Close the left belt bay of a welding robot's forearm; 300 a year. The datum is the wrist centre, with x forward, z up, and heights outward from the forearm's flat joint face. The bay's rim is 534 long: rounded at 55 radius about the wrist centre, and about 150 high at the rear.

M4 threads, 9 deep, lie at x, z: −470, 44; −451, −56; −321, 73; −329, −40; −163, 58; −166, −32; and 25.7, ±41.1.

Moving parts stand above the joint face: a pulley of 38 radius at the wrist centre, 8 high, with its end screw 11 high; a small pulley of 15 radius at −185, 12, 9 high; the belt round both, 7 high, which reaches 39 from the wrist centre; and a shaft end at −404, 47, 1 high. The cover may rise 36. Spatter lands on it, and it gets knocked against fixtures.

Spatter and knocks rule out thin plastic, and 300 a year will not repay a mould or drawing tool for this curved shell. It is sand-cast in A356, with the joint face and screw holes milled.

Walls are 4 mm. Over the front half the cover rises 17 mm, which leaves 13 inside: 2 mm over the end screw and 3 over the small pulley. Toward the rear, where little stands up, the crown drops to about 10. In front, the top also falls by up to 3.5 mm toward the upper edge.

The sides have draft for the sand, then lean in at about 45° above 7 mm, so the arm slides off a fixture's edge.

Eight bosses carry the screws. The seats are 6 mm thick, so an M4 × 12 takes 6 mm of thread, and the heads sit in counterbores. The one at −470, 44 sets the height of the crown's rear end: its seat and 4 mm head reach 10, and the crown, which slopes up from 9 at x −490, is 10.25 high there. From 6 at x −490 it would be only 8 high, and the head would stand 2 mm proud, where a fixture can catch it. Three slanting beads mark the rear.

The part in CadQuery (millimetres):

```python
"""Left cover."""

import math
import cadquery as cq

DRAFT = 1.5
STOCK = 3  # depth of the cut that faces the joint; the casting stands 2 proud there


def polar(r, angle):
    return r * math.cos(math.radians(angle)), r * math.sin(math.radians(angle))


def arcs_of(outline):
    """Start, middle and end of each arc."""
    normals = [math.atan2(b[1] - a[1], b[0] - a[0]) - math.acos((a[2] - b[2]) / math.dist(a[:2], b[:2])) for a, b in zip(outline, outline[1:] + outline[:1])]
    arcs = []
    for k, (x, y, r) in enumerate(outline):
        start, end = normals[k - 1], normals[k]
        sweep = (end - start) % math.tau if r > 0 else -((start - end) % math.tau)
        arcs.append([(x + r * math.cos(start + sweep * t), y + r * math.sin(start + sweep * t)) for t in (0, 0.5, 1)])
    return arcs


def inset(outline, by):
    return [(x, y, r - by) for x, y, r in outline]


def sketch(outline, height):
    """The wire of an outline in x and z, at y = height."""
    (start, middle, end), *others = arcs_of(outline)
    wire = cq.Workplane("XZ", origin=(0, height, 0)).moveTo(*start).threePointArc(middle, end)
    for start, middle, end in others:
        wire = wire.lineTo(*start).threePointArc(middle, end)
    return wire.close().val()


FOREARM_Y = 84
COVER_Y = 101
TIP_R = 55
FOREARM = [(0, 0, TIP_R), (-45, 455, -400), (-405, 41, 46), (-463, 38, 16), (-447, -44, 19), (-222, -435, -400)]
COVER_SCREWS = [(-470, 44), (-451, -56), (-321, 73), (-329, -40), (-163, 58), (-166, -32), polar(48.5, 58), polar(48.5, -58)]
COVER_WALL, COVER_RISE, COVER_SEAT = 4, COVER_Y - FOREARM_Y, 6
COVER_CROWN = [(-490, 9, 0), (-410, 14, 0), (-320, 15, 0), (-270, COVER_RISE, 0), (-215, COVER_RISE, 6), (65, COVER_RISE, 6)]  # x, height, fall toward the upper edge; the rear end is just high enough to sink the first screw's head
COVER_RIBS = [((-428, -30), (-376, 34)), ((-403, -30), (-339, 46)), ((-379, -31), (-308, 51))]


def cover_shell(wall):
    """The cover's outside, or the room under it, rising toward +y from the joint face."""
    sides = cq.Solid.makeLoft(
        [sketch(inset(FOREARM, wall + by), h) for h, by in ((-2 - wall, -0.2), (7 - wall / 2, 0.3), (COVER_RISE + 1 - wall, 11 - wall / 2))],
        True,
    )
    sections = []
    for x, high, fall in COVER_CROWN:
        top = high - wall
        points = [(-10, -100), (-10, 100), (top - fall, 100), (top, 10), (top, -100)]
        sections.append(cq.Wire.makePolygon([cq.Vector(x, y, z) for y, z in points], close=True))
    crown = cq.Solid.makeLoft(sections, True)
    return cq.Workplane(obj=sides).intersect(cq.Workplane(obj=crown))


def cover_body():
    body = cover_shell(0)
    (x0, low, _), (x1, high, _) = COVER_CROWN[1:3]
    for ends in COVER_RIBS:
        a, b = (cq.Vector(x, low + (high - low) * (x - x0) / (x1 - x0) - 2.2, z) for x, z in ends)
        length = (b - a).Length
        rib = (
            cq.Workplane("XZ")
            .polyline([(0, -2), (2.4, 0), (3.8, 8), (3.8, length - 8), (2.4, length), (0, length + 2)])
            .close()
            .revolve(360, (0, 0, 0), (0, 1, 0))
        )
        place = cq.Location(cq.Plane(origin=a, normal=b - a))
        body = body.union(cq.Workplane(obj=rib.val().moved(place)))
    return body


def cover_room():
    bosses = (
        cq.Workplane("XZ", origin=(0, COVER_RISE, 0))
        .pushPoints(COVER_SCREWS)
        .circle(7)
        .extrude(COVER_RISE + 8, taper=DRAFT)
    )
    return cover_shell(COVER_WALL).cut(bosses)


facing = cq.Workplane("XY").box(560, STOCK, 162, centered=False).translate((-500, -STOCK, -70))
seats = cq.Workplane("XZ", origin=(0, COVER_SEAT, 0)).pushPoints(COVER_SCREWS)
heads = seats.circle(8 / 2).extrude(-COVER_RISE)
holes = (
    cq.Workplane("XZ", origin=(0, COVER_SEAT, 0))
    .pushPoints(COVER_SCREWS)
    .circle(4.5 / 2)
    .extrude(COVER_SEAT + 1)
)

result = (
    cover_body()
    .cut(cover_room())
    .cut(facing, clean=False)
    .cut(heads, clean=False)
    .cut(holes, clean=False)
)
```
